- In a hand pipette, a brass screw with a 1/4-40 UNS thread climbs 0.635 mm a turn in this fixed nut and so sets the volume.
- Datum: a ledge in the glass-filled plastic frame, facing down. Above it a bore of 8.92 mm runs up 4 mm; below it the bore is 12.2 mm. The nut goes in from below.
- The nut also ends the screw's travel. The screw's hexagon shoulder, 8.1 mm across corners, must land 6.5 mm above the datum; its clip, 11 mm across, 1.5 mm below.
- A number wheel's drum starts 6.8 mm above the datum and comes within 4.3 mm of the axis.
- A spring pushes the screw up with 5 to 8 N. Users may turn it against either stop with 0.3 N·m.
- 50,000 a year; 5 to 40 °C, indoors, no liquid.

The thread decides how smoothly the volume sets. If a moulded thread's shrinkage varied by 0.2%, its pitch would be out by 0.016 mm over 8 mm and the flanks would bear at one end. I therefore turn and tap the nut from free-cutting brass.

It is 8 mm long because both ends are stops: the shoulder lands on the top, the clip on the bottom. The top face is 8.4 mm across and covers the hexagon's corners. The flange, 11 mm across and 1.5 mm thick, is as wide as the clip.

The flange sits under the frame's ledge, so the spring pushes the nut home. The 9 mm body is knurled and presses 0.04 mm into the bore all round. At 0.3 N·m the knurl holds 300/4.5 = 67 N. The last 2.5 mm taper by 0.3 mm on the radius and centre the nut before the knurl bites.

At either stop the thread pulls on the nut as hard as the stop face pushes, so nothing drives it out of its bore. The knurl has only to stop it turning, which is to be tested.

The model, in FreeCAD:

```python
"""Nut. Z = 0 is the flange's lower face, 1.5 mm below the frame's ledge; Z points up."""

import FreeCAD as App
import Part
from FreeCAD import Vector

THREAD = 6.35
NUT_D, NUT_L, NUT_LEAD, NUT_FLANGE_D, NUT_FLANGE = 9, 8, 2.5, 11, 1.5


def spin(points):
    """Revolves a profile of (radius, height) about Z."""
    corners = [Vector(r, 0, z) for r, z in points]
    profile = Part.Face(Part.makePolygon(corners + corners[:1]))
    return profile.revolve(Vector(0, 0, 0), Vector(0, 0, 1), 360)


nut = spin([(THREAD / 2, 0), (NUT_FLANGE_D / 2, 0), (NUT_FLANGE_D / 2, NUT_FLANGE), (NUT_D / 2, NUT_FLANGE),
            (NUT_D / 2, NUT_L - NUT_LEAD), (NUT_D / 2 - 0.3, NUT_L), (THREAD / 2, NUT_L)])

result = nut
Part.show(result)
```
